- Tilts in a robot's forearm fork and carries the tool's turning drive.
- Datum: wrist centre; tilt axis along y, tool axis along −z.
- Fork cheeks at y = ±35.5.
- Tilt reducer: 42 mm hub, face at y = 20, with eight M4 threads and two opposite 5 mm dowel holes on a 28 circle. Round it a 56 mm case stands still from y = 23 outward. Peak 50 Nm. A steel ring, 20 × 35.5 × 1.5, lies under the heads of the hub screws, spreads their load and keeps the dowels in.
- Opposite: a bearing journal seats at y = −34 with a 36 mm spigot and four M3 screws on a 42 circle. A shaft and bevel gears run inside it to the centre.
- Tool drive: 55 mm case, rear face at z = −36, six M3 on a 49 circle, then a seal 40 × 55 × 7 ending at z = −77. Tool face at z = −80. Peak 30 Nm.
- A 3 mm gauge pin sets the tool's zero at (30.5, 0) on the nose.
- A second gauge pin, in the fork cheek at +y, sets the tilt's zero. It enters a 90° notch, 4.5 mm across, in the nose's +y side at x = 0, z = −47.
- Load: 250 N, 189 mm from the tilt axis.
- IP54. 1,500 a year.

The load asks 250 × 0.189 = 47 Nm, so the drive's 50 Nm peak governs. Two barrels that cross at right angles make a simple cored casting: A356, sand cast, milled and painted.

The cross barrel is 68 mm wide and leaves 1.5 mm to each fork cheek. A 5 mm web takes the reducer's hub. Eight M4 at 3 kN hold 8 × 3 kN × 0.15 × 14 mm = 50 Nm by friction, with nothing to spare, so two dowels back them up. Alone they would carry 1.8 kN each, or 71 MPa on the web.

From the other side a 36 mm bore reaches this web; it centres the journal and gives access to the hub screws. The nose is 67 mm across and bored to 55 mm in one cut for drive and seal, which leaves a 6 mm wall. The gauge hole sits in the middle of that wall. Round the reducer's fixed case the bore is 58 mm, so the two turn clear of each other.

The model, in build123d:

```python
"""Wrist body."""

import math
from dataclasses import dataclass
from functools import cache
from build123d import *

def circle(pcd, count, at=(0, 0), start=0):
    """Places on a bolt circle."""
    return [polar(pcd / 2, start + 360 * k / count, at) for k in range(count)]


def polar(radius, angle, at=(0, 0)):
    return at[0] + radius * math.cos(math.radians(angle)), at[1] + radius * math.sin(math.radians(angle))


def oblong(u0, u1, v0, v1, radius=0):
    return (u0, v0, radius), (u1, v0, radius), (u1, v1, radius), (u0, v1, radius)


FOREARM_LENGTH = 420
CENTRE = (0, 0)
PITCH = {2.5: 0.45, 3: 0.5, 4: 0.7, 5: 0.8, 6: 1.0, 8: 1.25, 10: 1.0, 12: 1.0, 16: 1.5}  # M10 and up: the fine threads of fittings and sockets
COARSE = {10: 1.5}
CLEAR = {3: 3.4, 4: 4.5, 5: 5.5, 6: 6.6, 8: 9, 10: 11}
DRAFT = 2
STOCK = 2
LEAD_IN = 0.5
CASE_GAP = 1


@dataclass(frozen=True)
class Reducer:
    flange: float
    pilot: float
    nose: float  # from the hub's face to the flange
    thick: float
    pcd: float
    count: int
    screw: int
    hub: float
    hub_thick: float
    hub_pcd: float
    hub_count: int
    hub_screw: int
    shaft: int  # input shaft, or the bore for the motor's
    shaft_end: float = 0  # 0: the motor's shaft carries the wave generator
    bore: float = 0
    setback: float = 4
    bearing: float = 0  # outside of a main bearing that carries its joint alone
    cup: float = 0  # the flexspline, where it is wider than the hub
    start: float = 0  # of the flange's bolt circle
    pinned: bool = False  # two dowels stand opposite each other on the hub's bolt circle

    @property
    def length(self):
        return self.nose + self.thick

    @property
    def gear(self):
        return self.cup or self.hub

    @property
    def bolts(self):
        return circle(self.pcd, self.count, start=self.start)

    @property
    def hub_dowels(self):
        return circle(self.hub_pcd, 2, start=90) * self.pinned

    @property
    def hub_bolts(self):
        places = circle(self.hub_pcd, self.hub_count + len(self.hub_dowels), start=90 * self.pinned)
        return [p for p in places if p not in self.hub_dowels]


A4_GEAR = Reducer(90, 90, 7, 25, 83, 8, 3, 63, 15, 37, 6, 5, 26, -44, 21, setback=7, bearing=77, start=22.5)
A5_GEAR = Reducer(70, 56, 21, 5, 63, 8, 3, 42, 9, 28, 8, 4, 8, -37, setback=3, cup=50, pinned=True)
A6_GEAR = Reducer(55, 55, 3, 24, 49, 6, 3, 34, 7.5, 12, 4, 4, 8, -54, setback=3)
NOTCH = 4.5
NOTCH_PILOT = (2, 2.5)
A1_GAUGE_ANGLE = 150
A1_GAUGE_Z = 221
A2_GAUGE = polar(93, 135)
A3_GAUGE = (0, 81)
A4_GAUGE = (-299.5, 0)
A5_GAUGE_R = 47
A6_GAUGE = (30.5, 0)
RIM_RADIUS = 109
HUB_HALF = 55
ELBOW_FACE = 90
RING_WEB = 9
A4_FACE = ELBOW_FACE + RING_WEB + A4_GEAR.length - FOREARM_LENGTH
WRIST_D, WRIST_BARREL, WRIST_HALF, WRIST_NOSE, WRIST_BORE, WRIST_WEB = 67, 70, 34, -77, 36, 5
A5_DOWEL = (5, 10)
A5_SEAT, A6_SEAT = 41, -36
A5_FACE = A5_SEAT - A5_GEAR.nose
JOURNAL_SCREWS = circle(42, 4, start=45)


def way(side):
    return 1 if side[0] == "+" else -1


def spot(side, place, level):
    u, v = place
    return Vector({"X": (level, u, v), "Y": (u, level, v), "Z": (u, v, level)}[side[1]])


def seat(side, place, level, turn=0):
    """Where a piece sits whose z axis points to that side."""
    return Plane(spot(side, place, level), spot(side, (1, 0), 0), spot(side, CENTRE, way(side))).location * Rot(0, 0, turn)


def corners(outline, inset=0.0):
    """Start, middle and end of each corner's arc, with the outline moved inward by inset."""
    found = []
    for k, (u, v, radius) in enumerate(outline):
        here = Vector(u, v)
        come, go = (here - Vector(*outline[k - 1][:2])).normalized(), (Vector(*outline[(k + 1) % len(outline)][:2]) - here).normalized()
        half = math.atan2(come.cross(go).Z, come.dot(go)) / 2
        inward = Vector(0, 0, 1).cross(come + go).normalized()
        here += inward * (inset / math.cos(half))
        radius = max(radius - inset * math.copysign(1, half), 1) if radius else 0
        leg, rise = radius * abs(math.tan(half)), math.copysign(radius * (1 / math.cos(half) - 1), half)
        found.append([(p.X, p.Y) for p in (here - come * leg, here + inward * rise, here + go * leg)])
    return found


def contour(side, outline, level, inset=0.0):
    arcs = [[spot(side, p, level) for p in arc] for arc in corners(outline, inset)]
    edges = []
    for arc, after in zip(arcs, arcs[1:] + arcs[:1]):
        if (arc[2] - arc[0]).length > 1e-6:
            edges.append(Edge.make_three_point_arc(*arc))
        if (after[0] - arc[2]).length > 1e-6:
            edges.append(Edge.make_line(arc[2], after[0]))
    return Wire(edges)


def slope(angle):
    return math.tan(math.radians(angle))


def prism(side, outline, start, end, inset=0.0, draft=0.0):
    """An outline drawn from one level to another; with draft it narrows on the way."""
    first = contour(side, outline, start, inset)
    if draft:
        return Solid.make_loft([first, contour(side, outline, end, inset + abs(end - start) * slope(draft))], ruled=True)
    return Solid.extrude(Face(first), spot(side, CENTRE, end - start))


def parted(outline, half, draft=DRAFT):
    """A side outline drawn both ways from the parting at y = 0, with draft."""
    return Solid.make_loft([contour("+Y", outline, y, abs(y) * slope(draft)) for y in (-half, 0, half)], ruled=True)


def rod(side, place, d, start, end, draft=0.0):
    """A cylinder from one level to another; with draft it narrows on the way."""
    length = abs(end - start)
    plane = Plane(spot(side, place, start), spot(side, (1, 0), 0), spot(side, CENTRE, end - start))
    if draft:
        return Solid.make_cone(d / 2, max(d / 2 - length * slope(draft), 0), length, plane)
    return Solid.make_cylinder(d / 2, length, plane)


def spun(side, place, profile):
    """A profile of (radius, level) revolved about the axis through a place."""
    rim = Wire.make_polygon([spot(side, (place[0] + r, place[1]), level) for r, level in profile])
    return Solid.revolve(Face(rim), 360, Axis(spot(side, place, 0), spot(side, CENTRE, 1)))


def barrel(place, d, half):
    """A hub along y with draft both ways from the parting."""
    end = d / 2 - half * slope(DRAFT)
    return spun("+Y", place, [(0, -half), (end, -half), (d / 2, 0), (end, half), (0, half)])


@dataclass
class Facing:
    """All stock on one side is taken down to a level."""
    side: str
    floor: float

    def solids(self):
        return [prism(self.side, oblong(-700, 700, -700, 700), self.floor, self.floor + 30 * way(self.side))]


@dataclass
class Bore:
    """A round seat; with spigot, the ring round a spigot of that diameter. mouth: the level of its lead-in chamfer."""
    side: str
    place: tuple
    d: float
    top: float
    floor: float
    mouth: float = None
    spigot: float = 0
    cutter: float = 18  # the largest end mill whose nut has room

    def solids(self):
        r, out = (self.spigot / 2, -LEAD_IN) if self.spigot else (self.d / 2, LEAD_IN)
        wall = [(r, self.floor), (r, self.top)]
        if self.mouth is not None:
            wall[1:] = [(r, self.mouth - LEAD_IN * way(self.side)), *dict.fromkeys([(r + out, self.mouth), (r + out, self.top)])]
        other = self.d / 2 if self.spigot else 0
        return [spun(self.side, self.place, [*wall, (other, self.top), (other, self.floor)])]


@dataclass
class Holes:
    """Holes of one size. kind: drill, sink (flat bottom), tap or ream; a blind tapped or reamed hole is drilled deeper."""
    side: str
    places: list
    d: float
    top: float
    floor: float
    kind: str = "drill"
    blind: bool = False
    unreamed: float = 1
    coarse: bool = False

    @property
    def pitch(self):
        return (COARSE if self.coarse else PITCH)[self.d]

    @property
    def drill(self):
        return round(self.d - self.pitch + 0.01, 1) if self.kind == "tap" else round(self.d - 0.2, 1) if self.kind == "ream" else self.d

    @property
    def overrun(self):
        return self.blind * (2 * self.pitch if self.kind == "tap" else self.unreamed if self.kind == "ream" else 0)

    def solids(self):
        down, r = -way(self.side), self.d / 2
        profile = [(0, self.top), (r, self.top), (r, self.floor), (0, self.floor)]
        if self.blind:
            bottom = self.floor + down * self.overrun
            profile[3:] = [(self.drill / 2, self.floor), (self.drill / 2, bottom), (0, bottom + down * self.drill / 2 * slope(31))]
        return [spun(self.side, place, list(dict.fromkeys(profile))) for place in self.places]


def tapped(side, places, size, top, depth, blind=True):
    return Holes(side, places, size, top, top - way(side) * depth, "tap", blind)


def cut(*solids):
    add(list(solids), mode=Mode.SUBTRACT, clean=False)


def join(*solids):
    for solid in solids:
        add(solid, clean=False)


def keep(solid):
    add(solid, mode=Mode.INTERSECT, clean=False)


def machine(features):
    for feature in features:
        cut(*feature.solids())


def stock_box(x0, x1, z0, z1):
    """Trims stock and core prints with draft from the parting."""
    return parted(oblong(x0, x1, z0, z1), 160, 1.2)


def radial(radius, angle, level):
    """A seat that looks outward from the z axis."""
    return Rot(0, 0, angle) * seat("+X", (0, level), radius)


NOTCH_HOLE = Holes("+Z", [CENTRE], NOTCH_PILOT[0], 0, -NOTCH_PILOT[1], blind=True)
NOTCHES = {"A1": radial(RIM_RADIUS, A1_GAUGE_ANGLE, A1_GAUGE_Z), "A2": seat("+Y", A2_GAUGE, HUB_HALF), "A3": seat("+Y", A3_GAUGE, HUB_HALF),
           "A4": radial(A4_GEAR.flange / 2, 90, A4_GAUGE[0] - A4_FACE), "A5": seat("+Y", (0, -A5_GAUGE_R), WRIST_D / 2)}


def notch(axis):
    cut(NOTCHES[axis] * spun("+Z", CENTRE, [(0, -NOTCH / 2), (NOTCH / 2 + 1, 1), (0, 1)]))
    cut(NOTCHES[axis] * NOTCH_HOLE.solids()[0])


def hub_seat(side, place, gear, face):
    """The pilot that takes a reducer's hub."""
    mouth = face + way(side) * min(gear.setback - CASE_GAP, 3)
    return Bore(side, place, gear.hub, mouth + way(side), face, mouth)


@cache
def wrist_form():
    with BuildPart() as form:
        join(barrel(CENTRE, WRIST_BARREL + 2, WRIST_HALF + STOCK), rod("-Z", CENTRE, WRIST_D, 0, WRIST_NOSE - 6))
        keep(stock_box(-60, 60, WRIST_NOSE - 3, 60))
    return form.part


@cache
def wrist_core():
    with BuildPart() as core:
        join(rod("-Y", CENTRE, WRIST_BORE - 3, A5_FACE - WRIST_WEB - STOCK, -52, 1.2), rod("-Z", CENTRE, 25, 0, -50),
             rod("-Z", CENTRE, A6_GEAR.flange - 2 * STOCK, A6_SEAT - STOCK, -110))
        keep(stock_box(-60, 60, -100, 60))
    return core.part


WRIST_CUTS = [
    Facing("+Y", WRIST_HALF),
    Bore("+Y", CENTRE, A5_GEAR.pilot + 2, WRIST_HALF, A5_FACE + A5_GEAR.setback - 1),
    hub_seat("+Y", CENTRE, A5_GEAR, A5_FACE),
    Holes("+Y", A5_GEAR.hub_bolts, CLEAR[A5_GEAR.hub_screw], A5_FACE, A5_FACE - WRIST_WEB),
    Holes("+Y", A5_GEAR.hub_dowels, A5_DOWEL[0], A5_FACE, A5_FACE - WRIST_WEB, "ream"),
    Facing("-Y", -WRIST_HALF),
    Bore("-Y", CENTRE, WRIST_BORE, -WRIST_HALF, A5_FACE - WRIST_WEB, -WRIST_HALF),
    tapped("-Y", JOURNAL_SCREWS, 3, -WRIST_HALF, 8),
    Facing("-Z", WRIST_NOSE),
    Bore("-Z", CENTRE, A6_GEAR.flange, WRIST_NOSE, A6_SEAT, WRIST_NOSE),
    Holes("-Z", [A6_GAUGE], 3, WRIST_NOSE, WRIST_NOSE + 5, "ream", True),
    tapped("-Z", A6_GEAR.bolts, A6_GEAR.screw, A6_SEAT, 6.8),
]

with BuildPart() as wrist:
    join(wrist_form())
    cut(wrist_core())
    machine(WRIST_CUTS)
    notch("A5")

result = wrist.part
```
